- Frame of a two-finger gripper on a small robot arm. The complete gripper should come off with two screws.
- Datum: wrist axis; x forward, z up.
- Mounting face at x = 45, 50 x 42 mm. It has M3 threads at y = ±11, z = -16.8, and two fixed screw heads, 5.5 mm across and 3 mm high, at y = ±11, z = -3.2. A pocket 20.6 mm wide and 3.3 mm deep opens from z = 12.5 to 18.5; its floor slopes down inward at 45 degrees.
- Fingers: 8 mm thick, z = -10 to -2, pivots at (63, ±12). They open 30 degrees, where their heels need a stop at x = 48, y = ±19 to ±24.
- The finger at y = -12 turns on the motor's pinion: 9.5 mm hub, 14.6 mm over the teeth, fitted from above.
- Gearmotor: underside at z = 2.7, shaft at (63, -12), M3 threads at (55, 8.6) and (71, 8.6).
- Load: 0.5 kg at x = 147.
- 150 a year, indoors.

Two shelves, a hook and holes along two axes would need slides in a mould. At 150 a year I print it in PA12.

A 3 mm back plate, whose front stops the fingers' heels, carries two shelves with 8.6 mm between them, which gives each finger 0.3 mm of play above and below. The upper shelf is thickened to 4.4 mm over the fingers, since it also carries the motor. The lower one is 3.5 mm.

A 45-degree cleat, 20 mm wide, hooks into the pocket. The payload's moment at the face is 4.9 x 0.102 = 0.5 N m; over the 30 mm between cleat and lower screws that pulls about 17 N. Slots over the two fixed heads guide the plate sideways and let it lift off.

The pinion drops through a 15.6 mm hole above and runs in a 9.8 mm bearing in the lower shelf, drilled to size. The other pivot has an insert above and a countersunk screw from below.

The model, in OpenSCAD:

```openscad
// Bracket. The gripper comes off as a unit: with its two screws out it is lifted, and drawn forward, its cleat out of the pocket and its slots off the two fixed heads.

$fn = 96;
eps = 0.01;

SHIFT = 0.3;
DISC_T = 15;
PAD_FACE = 45;
PAD_W = 50;
PAD_R = 3;
BRACKET_T = 3;
BRACKET_H = 40;
BRACKET_HOLE_Y = 11;
BRACKET_STUD_DOWN = 3.2;
BRACKET_HOLE_DOWN = 16.8;
CORNER_HOLE_D = 2.2;
CORNER_HOLE_Y = 18.5;
CORNER_HOLE_UP = 15;
// the bracket hangs in the pad by a cleat of 45 degrees
CLEAT_Z = 12.5;
CLEAT_T = 3;
CLEAT_H = 2.5;
CLEAT_W = 20;
CLEAT_LIFT = 3.2;
CLEAT_PLAY = 0.3;
SHELF_TOP = 2.7;
SHELF_T = 2.5;
SHELF_W = 48;
SHELF_END = 77;
LOW_SHELF_T = 3.5;
LOW_SHELF_END = 73;
PIVOT_X = 63;
FINGER_TOP = -2;
FINGER_T = 8;
FINGER_PLAY = 0.3;
SECTOR_MODULE = 2;
SECTOR_TEETH = 12;
PIVOT_Y = SECTOR_MODULE * SECTOR_TEETH / 2;
GRIP_MODULE = 1;
GRIP_PINION_TEETH = 12;
GRIP_JOURNAL_D = 9.8;
GM_HOLE_X = 8;
GM_HOLE_Y = 20.6;
CLEAR = 3.4;
SINK_D = 6.8;
GRIP_TIP_D = GRIP_MODULE * (GRIP_PINION_TEETH + 2 + 2 * SHIFT);
FORK_TOP = FINGER_TOP + FINGER_PLAY;
FORK_BOTTOM = FINGER_TOP - FINGER_T - FINGER_PLAY;
GM_HOLES = [for (x = [-GM_HOLE_X, GM_HOLE_X]) [PIVOT_X + x, GM_HOLE_Y - PIVOT_Y]];

front = PAD_FACE + BRACKET_T;

// Rounds the free corners of a convex profile; its root, of width w, stays square and enters the plate.
module round_free_corners(r, w) {
    hull() {
        offset(r = r) offset(delta = -r) children();
        translate([front - 1, -w / 2]) square([1, w]);
    }
}

module shelf(top, thick, end) {
    translate([0, 0, top - thick])
        linear_extrude(thick)
            round_free_corners(4, SHELF_W)
                polygon([
                    [front, -SHELF_W / 2],
                    [end - 8, -SHELF_W / 2],
                    [end, 8 - SHELF_W / 2],
                    [end, SHELF_W / 2 - 2],
                    [front, SHELF_W / 2]
                ]);
}

// Countersunk hole, head at z = 0, going up.
module countersunk_hole(depth) {
    translate([0, 0, -eps]) {
        cylinder(d = CLEAR, h = depth + 2 * eps);
        cylinder(r1 = SINK_D / 2 + eps, r2 = 0, h = SINK_D / 2 + eps);
    }
}

module low_shelf_hole(d) {
    translate([0, 0, FORK_BOTTOM - LOW_SHELF_T - eps])
        cylinder(d = d, h = LOW_SHELF_T + 2 * eps);
}

module plate() {
    translate([PAD_FACE, 0, 0])
        rotate([90, 0, 90])
            linear_extrude(BRACKET_T)
                offset(r = PAD_R)
                    square([PAD_W - 1 - 2 * PAD_R, BRACKET_H - 2 * PAD_R], center = true);
}

// land under which the fingers run; it stiffens the shelf
module land() {
    w = SHELF_W - 6;
    translate([0, 0, FORK_TOP])
        linear_extrude(SHELF_TOP - FORK_TOP)
            round_free_corners(8, w)
                translate([front, -w / 2]) square([SHELF_END - front - 2, w]);
}

module cleat() {
    rotate([90, 0, 0])
        linear_extrude(CLEAT_W, center = true)
            polygon([
                [PAD_FACE, CLEAT_Z],
                [PAD_FACE + eps, CLEAT_Z],
                [PAD_FACE + eps, CLEAT_Z + CLEAT_H],
                [PAD_FACE - CLEAT_T, CLEAT_Z + CLEAT_H],
                [PAD_FACE - CLEAT_T, CLEAT_Z - CLEAT_T]
            ]);
}

module plate_holes() {
    translate([PAD_FACE - eps, 0, 0])
        rotate([90, 0, 90])
            linear_extrude(BRACKET_T + CLEAT_PLAY + eps) {
                for (y = [-BRACKET_HOLE_Y, BRACKET_HOLE_Y])
                    translate([y, -BRACKET_HOLE_DOWN]) circle(d = CLEAR);
                for (y = [-CORNER_HOLE_Y, CORNER_HOLE_Y], z = [CORNER_HOLE_UP, -BRACKET_HOLE_DOWN])
                    translate([y, z]) circle(d = CORNER_HOLE_D);
                // the heads of the upper screws guide it sideways
                for (y = [-BRACKET_HOLE_Y, BRACKET_HOLE_Y])
                    hull()
                        for (lift = [0, CLEAT_LIFT])
                            translate([y, -BRACKET_STUD_DOWN - lift]) circle(d = 5.5 + CLEAT_PLAY);
            }
}

difference() {
    union() {
        plate();
        shelf(SHELF_TOP, SHELF_T, SHELF_END);
        shelf(FORK_BOTTOM, LOW_SHELF_T, LOW_SHELF_END);
        land();
        cleat();
    }

    // the pinion drops in from above and runs in the lower shelf
    translate([PIVOT_X, -PIVOT_Y, 0]) {
        translate([0, 0, FORK_TOP - eps]) cylinder(r = GRIP_TIP_D / 2 + 0.5, h = DISC_T);
        low_shelf_hole(GRIP_JOURNAL_D);
    }

    // driven finger's pivot: insert above, screw from below
    translate([PIVOT_X, PIVOT_Y, 0]) {
        translate([0, 0, FORK_TOP - eps]) cylinder(d = 4, h = DISC_T);
        // sunk, to let the driver past to the bracket's screw
        translate([0, 0, FORK_BOTTOM - LOW_SHELF_T]) countersunk_hole(LOW_SHELF_T);
    }

    // gearmotor's screws and their access
    for (p = GM_HOLES)
        translate(p) {
            translate([0, 0, FORK_TOP]) countersunk_hole(SHELF_TOP - FORK_TOP);
            low_shelf_hole(SINK_D + 0.2);
        }

    plate_holes();
}
```
